The lifting gear of a snow plough swings on three short pins. On each pin turns a steel arm or a pair of crank plates, and this part is the bearing housing in it. One design serves all three places: 600 a year.

- Pin: 15.8 mm across, held in a fork whose cheeks stand 44 mm apart.
- Bearings: two polymer flanged bushes, 18 mm outside and 12 mm long, pushed in from both ends. Their flanges are 1 mm thick and 24 mm across.
- The assembly needs 2 to 3 mm of play to each cheek, because welded frames stray.
- In two places it sits in the middle of one 5 mm plate; in the third in two 5 mm plates, 22 mm apart inside. The plates' eyes are 48 mm across and are cut to suit.
- Radial load: 4 kN at most, swinging slowly through some 20°.
- Wet snow and salt.

The third place sets the length. Two plates with 22 mm between them measure 32 mm overall, and 37 mm leaves 2.5 mm at each end for a weld. With two 1 mm flanges that makes 39 mm in the 44 mm fork, so there is 2.5 mm of play each side.

The boss is turned from S235 bar, which welds well to the plates. At 30 mm outside and 18 mm inside its wall is 6 mm, enough to keep its shape under the weld, and the eye keeps 9 mm of plate round it. Welding still pulls the bore, so it is first bored under size and reamed to 18 mm afterwards.

Each bush carries 2 kN on 16 × 12 mm, about 10 MPa, which suits a polymer bearing at this slow swing. Chamfers of 0.5 mm at both ends of the bore lead the bushes in.

The model, in FreeCAD:

```python
"""Pivot boss."""

import FreeCAD as App
import Part
from FreeCAD import Vector

LEAD = 0.5  # lead-in chamfer
BOSS_D = 30
BOSS_L = 37
BUSH_D = 18


def turned(*profile):
    """The half section through (diameter, z) revolved about z."""
    points = [Vector(d / 2, 0, z) for d, z in profile]
    section = Part.Face(Part.makePolygon(points + points[:1]))
    return section.revolve(Vector(0, 0, 0), Vector(0, 0, 1), 360)


h = BOSS_L / 2
boss = turned(
    (BUSH_D + 2 * LEAD, -h),
    (BOSS_D - 2 * LEAD, -h),
    (BOSS_D, LEAD - h),
    (BOSS_D, h - LEAD),
    (BOSS_D - 2 * LEAD, h),
    (BUSH_D + 2 * LEAD, h),
    (BUSH_D, h - LEAD),
    (BUSH_D, LEAD - h),
)

result = boss
Part.show(result)
```
